This propeller lifts a 120 g camera quadcopter with three others: turning clockwise seen from above, it gives 0.29 N at 18,600 rpm and up to 0.59 N at 26,000 rpm and 4.5 mN m, in dry air at 0 to 40 °C. Heights count from the flat top of its 14 mm motor bell, out of which a plain 1.5 mm shaft stands 6 mm; six 1.7 mm cooling holes on a 10.4 mm circle in that top must stay open. It runs in a guard ring of 29.1 mm bore radius with ledges reaching in to 27.3 mm between heights 1.0 and 2.1, above struts whose tops climb from -2 at 19 mm radius to 3.2 at 27 mm, and 200,000 are needed a year, told apart at a glance from the opposite hand.

Moulded PA6 is tough enough for knocks and makes hub and blades in one shot. Three blades reach about 27 mm, a little over 2 mm short of the bore. Their lower edge rises from about 2 mm near the hub to 4.6 mm at the tip, because the struts climb beneath it; about 1.5 mm stays free there.

At full speed a 0.24 g blade pulls with about 28 N (mean radius 15.5 mm), some 4 MPa at its root. The edges keep a 0.5 mm land so that they fill.

The bore is 1.46 mm over the shaft's top 2.75 mm and eased below, so the hub starts straight before it grips. An estimated 35 N of grip holds 26 mN m at 0.75 mm radius. The neck is 8.4 mm across, just inside the bell's cooling holes. The hub is cored to even its walls. Three equal pockets under its rim, one for the gate, keep the balance, and two dots on top mark the hand.

CAD program (build123d, mm):

```python
"""Clockwise propeller."""

import math
from build123d import *

DRAFT = 1
RIB = 1.1
HAND_DOTS = {-1: 2, 1: 3}
DOT_D = 1.2
DOT_H = 0.15
DOT_CIRCLE = 6.4
SHAFT_D = 1.5
HUB_D, HUB_Z, HUB_H, NECK_D, HUB_HOLE_D = 10.2, 1.6, 8, 8.4, 1.9
HUB_BOSS_D, HUB_GRIP, HUB_WAIST_Z = 4, 6.2, 4.8  # the hub is drafted both ways from its waist
GATE_R, GATE_POCKET_D, GATE_POCKET_H = (NECK_D - RIB) / 2, 2, 0.5  # the gate's stub stays clear of the bell; one pocket a blade, for balance
PROP_PRESS, PROP_PRESS_Z, PROP_GUIDE = 0.04, 3.1, 0.06  # as moulded, and pressed on once the nylon has swelled in air: the bore grips the top 2.75 of the shaft and is eased below
BLADE = [
    (3.6, 2.0, 6.9, -2.3, 2.9, 1.3),
    (7.5, 5.0, 7.2, -3.7, 2.4, 1.2),
    (11.4, 6.9, 7.4, -4.6, 2.1, 1.1),
    (15.3, 6.7, 7.4, -4.7, 2.5, 1.1),
    (19.2, 5.8, 7.1, -4.2, 3.3, 1.0),
    (23.1, 4.7, 6.9, -3.6, 4.1, 1.0),
    (27.0, 3.6, 6.7, -3.0, 4.9, 1.0),
]
BLADES, BLADE_REACH, BLADE_LAND, BLADE_CAMBER, BLADE_TIP_R = 3, 26.8, 0.5, 0.04, 1.5  # the edges keep a land so that they fill


def slope(degrees):
    return math.tan(math.radians(degrees))


def turned(points):
    """The outline (radius, z) revolved about z."""
    with BuildPart() as body:
        with BuildSketch(Plane.XZ):
            Polygon(*points, align=None)
        revolve(axis=Axis.Z)
    return body.part


def post(d, tip_z, root_z, angle=0.7):
    """A boss or core pin of that diameter at its tip."""
    return turned([(0, tip_z), (d / 2, tip_z), (d / 2 + abs(root_z - tip_z) * slope(angle), root_z), (0, root_z)])


def blade_line(radius, lead, lead_z, trail, trail_z, hand):
    """Control points of a section's camber line."""
    nose, tail = Vector(radius, hand * lead, lead_z), Vector(radius, hand * trail, trail_z)
    return nose, nose * 0.6 + tail * 0.4 + Vector(0, 0, 2 * BLADE_CAMBER * (nose - tail).length), tail


def blade_section(row, hand):
    """A cambered section with a blunt land at each edge."""
    nose, crest, tail = blade_line(*row[:5], hand)
    land = Vector(0, 0, BLADE_LAND / 2)
    swell = Vector(0, 0, row[5] * (nose - tail).length / abs(nose.Y - tail.Y)) - land
    curves = [(nose + land, crest + swell, tail + land), (tail + land, tail - land), (tail - land, crest - swell, nose - land), (nose - land, nose + land)]
    return Wire([Edge.make_bezier(*c) for c in curves])


hand = -1

_, lead, _, trail, _, _ = BLADE[-1]
with BuildPart() as blade:
    add(Solid.make_loft([blade_section(row, hand) for row in BLADE]))
    with BuildSketch() as plan:  # square tip with round corners
        tip = [(BLADE_REACH, hand * (lead - 0.1)), (BLADE_REACH, hand * (trail + 0.1))]
        Polygon(tip[0], (0, hand * 25), (0, hand * -25), tip[1], align=None)
        fillet(plan.vertices().group_by(Axis.X)[-1], BLADE_TIP_R)
    extrude(amount=HUB_H + 1, dir=(0, 0, 1), mode=Mode.INTERSECT)
with BuildPart() as prop:
    add(turned([(0, 0), (NECK_D / 2 - 0.05, 0), (NECK_D / 2, HUB_Z - 0.4), *[(HUB_D / 2 - abs(z - HUB_WAIST_Z) * slope(DRAFT), z) for z in (HUB_Z + 0.4, HUB_WAIST_Z, HUB_H)], (0, HUB_H)]))
    fillet(prop.faces().sort_by(Axis.Z)[-1].edges(), 0.35)
    with PolarLocations(0, BLADES):
        add(blade.part)
    core_r, bore_r = NECK_D / 2 - RIB, (SHAFT_D - PROP_PRESS) / 2
    add(turned([(HUB_BOSS_D / 2 - 0.1, 0), (core_r, 0), (core_r - 0.1, HUB_H - 1.5), (HUB_BOSS_D / 2, HUB_H - 1.5)]), mode=Mode.SUBTRACT)  # cored from below
    guide_r = (SHAFT_D + PROP_GUIDE) / 2
    add(turned([(0, 0), (guide_r + 0.3, 0), (guide_r, 0.3), (guide_r, PROP_PRESS_Z - 0.3), (bore_r, PROP_PRESS_Z), (bore_r, HUB_GRIP), (HUB_HOLE_D / 2 - 0.03, HUB_GRIP), (HUB_HOLE_D / 2, HUB_H),
                (0, HUB_H)]), mode=Mode.SUBTRACT)
    with PolarLocations(GATE_R, BLADES, 180):
        add(post(GATE_POCKET_D, GATE_POCKET_H, -0.1, 10), mode=Mode.SUBTRACT)
    with PolarLocations(DOT_CIRCLE / 2, HAND_DOTS[hand], 60):
        add(post(DOT_D, HUB_H - DOT_H, HUB_H + 0.1, 10), mode=Mode.SUBTRACT)

result = prop.part
```
